- One of two fingers of a robot claw. A partner finger drives it, so that both close evenly on the middle plane.
- Datum: its pivot, an M3 screw 12 mm to the right of the middle plane.
- The partner's pivot is 24 mm away. It has an involute hub: 16 teeth, module 1.5, 20°. When shut, one of its teeth points straight at the datum.
- Travel: from 3° past shut to 68° open.
- It must hold a round peg of 30 mm centred 37 mm ahead of the pivots, and pinch a single card at the tip.
- A pillar's flat stands 14.2 mm behind the pivot.
- Torque from the partner: up to 60 N mm.
- The mechanism should be visible, and light, since it hangs at the end of an arm. 2,000 a year.

Equal and opposite motion from a toothed partner means the same gear: 16 teeth of module 1.5, turned half a pitch so that a gap meets the partner's tooth. Hub and finger are one piece of 2.5 mm clear acrylic, cut by laser, so nothing can slip between them. The teeth reach 13.35 mm and pass the pillar by 0.9 mm.

At 60 N mm a tooth carries 5 N. With a form factor of 0.3 that is 5 / (2.5 × 1.5 × 0.3) = 4.4 MPa, which acrylic bears. Backlash of 0.3 mm keeps the cut teeth from binding.

The finger reaches 47 mm ahead. Its last straight 3 mm is a flat pad for cards, 0.05 mm short of the middle plane when shut; the travel past shut gives the pinch. Behind it a notched hollow, 3.6 mm deep on a 12 mm radius, touches a 30 mm peg near both ends, so the peg can't roll out forward.

The model, in CadQuery:

```python
"""Right finger."""

import math
import cadquery as cq

SHEET = 2.5
M3_HOLE = 3.2
GEAR_MODULE, GEAR_TEETH, GEAR_BACKLASH = 1.5, 16, 0.3
FINGER_X = GEAR_MODULE * GEAR_TEETH / 2
FINGER_L, TIP_R, JAW_NOTCHES, JAW_PITCH = 43, 4, 4, 3
JAW_PAD, JAW_HOLLOW, JAW_HOLLOW_R = 3, 3.6, 12  # a flat tip pinches thin things, the hollow behind it seats round ones
FINGER_INNER, FINGER_OUTER = ((-5, -22), (-4, -8)), ((9, -5), (8, -27))


def turned(point, angle):
    """A point of a plane, turned about its origin."""
    c, s = math.cos(math.radians(angle)), math.sin(math.radians(angle))
    return (point[0] * c - point[1] * s, point[0] * s + point[1] * c)


def gear_outline(phase):
    """Involute spur gear, 20 degrees; the first tooth points along phase."""
    pitch_r = GEAR_MODULE * GEAR_TEETH / 2
    base_r, tip_r, root_r = pitch_r * math.cos(math.radians(20)), pitch_r + 0.9 * GEAR_MODULE, pitch_r - 1.25 * GEAR_MODULE
    roll = lambda r: math.degrees(math.sqrt((r / base_r) ** 2 - 1) - math.acos(base_r / r))
    half = lambda r: 90 / GEAR_TEETH - math.degrees(GEAR_BACKLASH / 4 / pitch_r) + roll(pitch_r) - roll(max(r, base_r))
    at = lambda r, way, tooth: turned((r, 0), phase + 360 / GEAR_TEETH * tooth + way * half(r))
    gear = cq.Workplane("XY").moveTo(*at(root_r, -1, 0))
    for k in range(GEAR_TEETH):
        gear = (
            gear.lineTo(*at(base_r, -1, k))
            .threePointArc(at(pitch_r + 0.2, -1, k), at(tip_r, -1, k))
            .lineTo(*at(tip_r, 1, k))
            .threePointArc(at(pitch_r + 0.2, 1, k), at(base_r, 1, k))
            .lineTo(*at(root_r, 1, k))
            .lineTo(*at(root_r, -1, k + 1))
        )
    return gear.close()


def finger(side):
    """A finger as it stands when shut, its pivot at the origin; side is 1 for the left one."""
    gear = gear_outline(180 if side > 0 else 180 / GEAR_TEETH).extrude(SHEET)
    jaw, tip = 0.05 - FINGER_X, (0.05 - FINGER_X + TIP_R, -FINGER_L)
    sunk = JAW_HOLLOW_R - JAW_HOLLOW
    hollow = lambda s: math.sqrt(JAW_HOLLOW_R ** 2 - (s - math.sqrt(JAW_HOLLOW_R ** 2 - sunk ** 2)) ** 2) - sunk  # its depth so far behind the pad
    teeth = [(jaw, -FINGER_L), *[(jaw + hollow(k * JAW_PITCH / 2) + k % 2, JAW_PAD - FINGER_L + k * JAW_PITCH / 2) for k in range(2 * JAW_NOTCHES + 1)]]
    nose = [(tip[0] + x, tip[1] + y) for x, y in (turned((TIP_R, 0), angle) for angle in (-35, -110))]
    hand = lambda points: [(side * x, y) for x, y in points]
    corner = lambda point: cq.selectors.NearestToPointSelector((side * point[0], point[1], SHEET / 2))
    return (
        cq.Workplane("XY")
        .polyline(hand([*teeth, *FINGER_INNER, *FINGER_OUTER, nose[0]]))
        .threePointArc(*hand([nose[1], teeth[0]]))
        .close()
        .extrude(SHEET)
        .edges(corner(FINGER_OUTER[1]))
        .fillet(10)
        .edges(corner(FINGER_INNER[0]))
        .fillet(10)
        .union(gear)
        .faces(">Z")
        .workplane(origin=(0, 0, 0))
        .hole(M3_HOLE)
    )


result = finger(-1)
```
